Two 6001 ball bearings stand 7 mm apart on a Ø12 shaft, and this part keeps their inner rings at that distance. It turns with the shaft.

The inner rings are 17.1 mm across at their faces. Round this part stands a fixed spacer of 24 mm bore, also 7 mm long, between the outer rings. A screw at the shaft's end clamps the whole inner stack with up to 5 kN. The bearings run in clean, dry air. One is needed per robot, 400 a year.

Length is what matters. If this ring and the fixed one differ, the clamp screw loads the balls sideways. So it is a plain turned ring, faced to 7 ±0.01 mm in soft jaws, which keeps its ends parallel. The fixed ring needs the same limits: the two then differ by 0.02 mm at most, which loads the balls little, if at all.

The outside is 16 mm. That stays within the 17.1 mm inner rings, so it cannot rub on a cage or seal, and leaves 4 mm to the fixed spacer. The bore is 12.1 mm, an easy slide on the shaft, since the bearings do the centring.

After 0.3 mm chamfers each end face runs from Ø12.7 to Ø15.4, or 60 mm². The clamp's 5 kN gives 84 MPa there, which C45 carries with ample margin. It is turned from bar and blackened against rust.

The part in OpenSCAD (millimetres):

```openscad
// Inner spacer.

$fn = 96;

IDLER_D = 12;
SPACER_H = 7;

// Half section of a ring, with its four corners chamfered.
module ring_section(bore, outside, height, edge = 0.3) {
    polygon([
        [bore / 2 + edge, 0],
        [outside / 2 - edge, 0],
        [outside / 2, edge],
        [outside / 2, height - edge],
        [outside / 2 - edge, height],
        [bore / 2 + edge, height],
        [bore / 2, height - edge],
        [bore / 2, edge]
    ]);
}

rotate_extrude()
    ring_section(IDLER_D + 0.1, 16, SPACER_H);
```
